Gas and air mix in this duct on the way from a barbecue's valve to its burner. Take the middle of the burner's inlet, level with the burner's underside, as zero. The inlet is a 16.2 mm hole in 0.6 mm sheet, entered from below through a 17 mm hole in the firebox floor. A 1.2 mm steel plate, TIG-welded round the duct and held up against that floor by two M4 screws, carries it. The 0.8 mm gas jet's tip lies 155 mm to the front and 27 mm down, and blows rearward at 30 degrees below level. Behind the tip, the valve's nose is 10 mm across for 17 mm, then widens to 18 mm. The burner slides onto the jet along its axis, so there can be no seal there. The duct takes in its own air for 2.5 kW, and rain that enters must not fill it. Two go into each grill, 100,000 a year.

The inlet hole calls for a 16 mm tube. Mild steel with a 0.8 mm wall is bent on a mandrel to a 24 mm radius, 1.5 diameters, so that it doesn't wrinkle. It is then drilled in a jig, welded to its plate and only then zinc-plated, because welding over zinc gives off harmful fumes.

The mouth slips 15 mm over the jet's tip. The 14.4 mm bore leaves 2.2 mm all round the nose, enough for assembly error. Four 8 mm windows, two on each side and next to the jet's tip, add 200 mm² for air.

From the mouth the tube follows the jet down to a knee, rises 3 degrees under the burner and turns up into it. About 182 mm from jet to burner, 12.7 bores, gives the gas room to mix.

Water collects at the knee, so a 4 mm weep hole is drilled in the underside, 32 mm from the mouth. It lies before the bend: in the knee the jet strikes the wall and would blow gas out. Its edge ends 0.9 mm short of the bend, as low as it can well go. With the hole at 28 mm, water would stand 6.6 mm deep in the knee before it spilled, and block 45% of the bore, which would starve the flame of air. The hole at 32 mm still leaves up to 4.6 mm of water, 28% of the bore, which must dry before the burner is lit.

CAD program (FreeCAD, mm):

```python
"""Main venturi.

The origin is on the ground under the middle of the barbecue, with -Y to the front and Z up.
The brief's zero, the middle of the burner's inlet, is at (-50, 0, 752.8) here.
"""

import FreeCAD as App
import Part
from FreeCAD import Vector
from math import cos, radians, sin, tan

T = 0.8  # sheet of the cart and the firebox
TOP = 810
SLOPE = 30
BROW_Y = -172
KNOB = (-50, 64)
PAD_Z = 752
TUBE_D, TUBE_WALL, TUBE_R, MOUTH_Z, WINDOWS, WINDOW_D = 16, 0.8, 24, -41, (12, 23), 8
KNEE_AT, TUBE_RISE, WEEP_AT, WEEP_D = 42, 3, 32, 4  # water spills from a hole before the knee, out of the gas stream, where the jet draws air in

x, down = KNOB
normal = Vector(0, -cos(radians(SLOPE)), sin(radians(SLOPE)))
upslope = Vector(0, sin(radians(SLOPE)), cos(radians(SLOPE)))
valve = Vector(x, BROW_Y, TOP) - upslope * down - normal * T


def bend(before, corner, after):
    """Arc of TUBE_R that rounds the corner between two straights."""
    u = (before - corner).normalize()
    v = (after - corner).normalize()
    half = u.getAngle(v) / 2
    reach = TUBE_R / tan(half)
    middle = corner + (u + v).normalize() * (TUBE_R / sin(half) - TUBE_R)
    return Part.Arc(corner + u * reach, middle, corner + v * reach).toShape()


# From the mouth on the valve's nose down to a knee, rising from there under the burner, and up into it.
mouth = valve + normal * MOUTH_Z
knee = valve + normal * (MOUTH_Z - KNEE_AT)
elbow = Vector(x, 0, knee.z - knee.y * tan(radians(TUBE_RISE)))
end = Vector(x, 0, PAD_Z + 2)
bend1 = bend(mouth, knee, elbow)
bend2 = bend(knee, elbow, end)
path = Part.Wire(
    [
        Part.makeLine(mouth, bend1.Vertexes[0].Point),
        bend1,
        Part.makeLine(bend1.Vertexes[-1].Point, bend2.Vertexes[0].Point),
        bend2,
        Part.makeLine(bend2.Vertexes[-1].Point, end),
    ]
)

outer = Part.Wire(Part.makeCircle(TUBE_D / 2, mouth, -normal))
inner = Part.Wire(Part.makeCircle(TUBE_D / 2 - TUBE_WALL, mouth, -normal))
tube = path.makePipeShell([outer], True, False).cut(path.makePipeShell([inner], True, False))

# The air windows in both sides, and the weep hole in the underside next to them.
windows = [
    Part.makeCylinder(
        WINDOW_D / 2,
        2 * TUBE_D,
        valve + normal * (MOUTH_Z - at) - Vector(TUBE_D, 0, 0),
        Vector(1, 0, 0),
    )
    for at in WINDOWS
]
weep = Part.makeCylinder(WEEP_D / 2, TUBE_D, valve + normal * (MOUTH_Z - WEEP_AT), -upslope)

result = tube.cut(windows).cut(weep)
Part.show(result)
```
